Design the arm that swings out of a table's side rail to hold up a drop leaf. Sizes run outward from its upright pivot axis and down from the tabletop's underside.

- Pivot: a 6 mm steel pin, fixed in the rail, 8 mm behind its face.
- The rail's own fingers fill 0-18.5 and 37-55.5 mm down, and solid wood starts at 74 mm. They end 8 mm out from the axis; the slots between reach 12 mm behind it.
- Folded, the arm lies flush in a recess 16.5 mm deep. This is 74 mm high to 49 mm out, then curves up to meet the top edge at 138 mm. Fingers come in from below to pull the arm out.
- The leaf rests on it through a wedge, 113 to 131 mm out, whose face is 4 mm down when the arm is square.
- Load there: 90 N.
- It swings about 100 degrees by hand.
- 600 a year.

Mahogany, 16 mm thick, fills the recess with 0.5 mm behind it. The arm is 128 mm long, so 15 mm of it bears under the wedge. Its top edge is 4 mm down and passes clear under top and leaf.

The 90 N at 120 mm gives 10.8 Nm on two fingers whose centres are 36.75 mm apart, or about 290 N each. The upper finger has 5 mm of wood behind the pin and is 18 mm high: 290 / (2 x 5 x 18) = 1.6 MPa in shear. The grain runs along the arm, so that this pull does not act across it. Splitting is still to be tested.

The upper finger rests on the rail's middle one; the other faces have 0.5 mm of room. The heel is rounded to 8 mm about a 6.1 mm hole, so it turns freely.

Below, the arm curves from a deep foot to a 10 mm nose. A 24 mm hollow, 9 mm deep, in the back gives fingers a hold. The arm is routed from board and bored in a jig.

The model, in FreeCAD:

```python
"""Bracket. Pivots about y; its back, toward +z, folds against the apron."""

import FreeCAD as App
import Part
from FreeCAD import Vector

ROOM = 0.5
BRACKET_T, BRACKET_FOOT = 16, 43
BRACKET_L, BRACKET_DROP, BRACKET_NOSE = 128, 4, 14  # it swings clear under top and leaf
BRACKET_COVE = [(53, -51), (78, -32)]
GRIP_R, GRIP_DEPTH = 12, 9  # finger hollow in its back
RECESS_H = 74
BRACKET_H = RECESS_H - ROOM
FINGER, BARREL_R, SLOT_L, SLOT_R = RECESS_H / 4, BRACKET_T / 2, 12, 2.5
PIVOT_FREE = 6.1


def bracket_outline():
    """The upper finger rests on the apron's middle one; all others have room."""
    heel, first, second = -BARREL_R, -FINGER - ROOM, -3 * FINGER - ROOM
    points = [Vector(x, y, -BARREL_R) for x, y in [
        (BRACKET_L, -BRACKET_NOSE), (BRACKET_L, -BRACKET_DROP), (SLOT_L, -BRACKET_DROP), (SLOT_L, first), (heel, first), (heel, -2 * FINGER),
        (SLOT_L, -2 * FINGER), (SLOT_L, second), (heel, second), (heel, -BRACKET_H), (BRACKET_FOOT, -BRACKET_H),
    ]]
    middle, end = [Vector(x, y, -BARREL_R) for x, y in BRACKET_COVE]
    cove = Part.Arc(points[-1], middle, end).toShape()

    # the second arc leaves the cove tangentially and ends at the nose
    tangent = cove.tangentAt(cove.LastParameter)
    chord = points[0] - end
    along = chord / chord.Length
    middle = end + (tangent + along) * (chord.Length / 2 / (1 + tangent.dot(along)))
    nose = Part.Arc(end, middle, points[0]).toShape()

    return Part.Wire(Part.makePolygon(points).Edges + [cove, nose])


bracket = Part.Face(bracket_outline()).extrude(Vector(0, 0, BRACKET_T))

# upright edges at the roots of the fingers
roots = []
for edge in bracket.Edges:
    c = edge.CenterOfMass
    if abs(c.x - SLOT_L) < 0.01 and abs(c.z) < 0.01 and c.y < -BRACKET_DROP - 1:
        roots.append(edge)
bracket = bracket.makeFillet(SLOT_R, roots)

low, high = Vector(0, 0, -BARREL_R), Vector(0, 0, BARREL_R)
barrel_end = Part.Arc(low, Vector(-BARREL_R, 0, 0), high).toShape()
barrel_sides = Part.makePolygon([high, Vector(BRACKET_L, 0, BARREL_R), Vector(BRACKET_L, 0, -BARREL_R), low])
barrel = Part.Face(Part.Wire([barrel_end] + barrel_sides.Edges)).extrude(Vector(0, -BRACKET_H, 0))

pivot = Part.makeCylinder(PIVOT_FREE / 2, BRACKET_H, Vector(0, 0, 0), Vector(0, -1, 0))
grip = Part.makeCylinder(GRIP_R, GRIP_DEPTH, Vector(*BRACKET_COVE[1], BARREL_R - GRIP_DEPTH))

result = bracket.common(barrel).cut(pivot).cut(grip).removeSplitter()
Part.show(result)
```
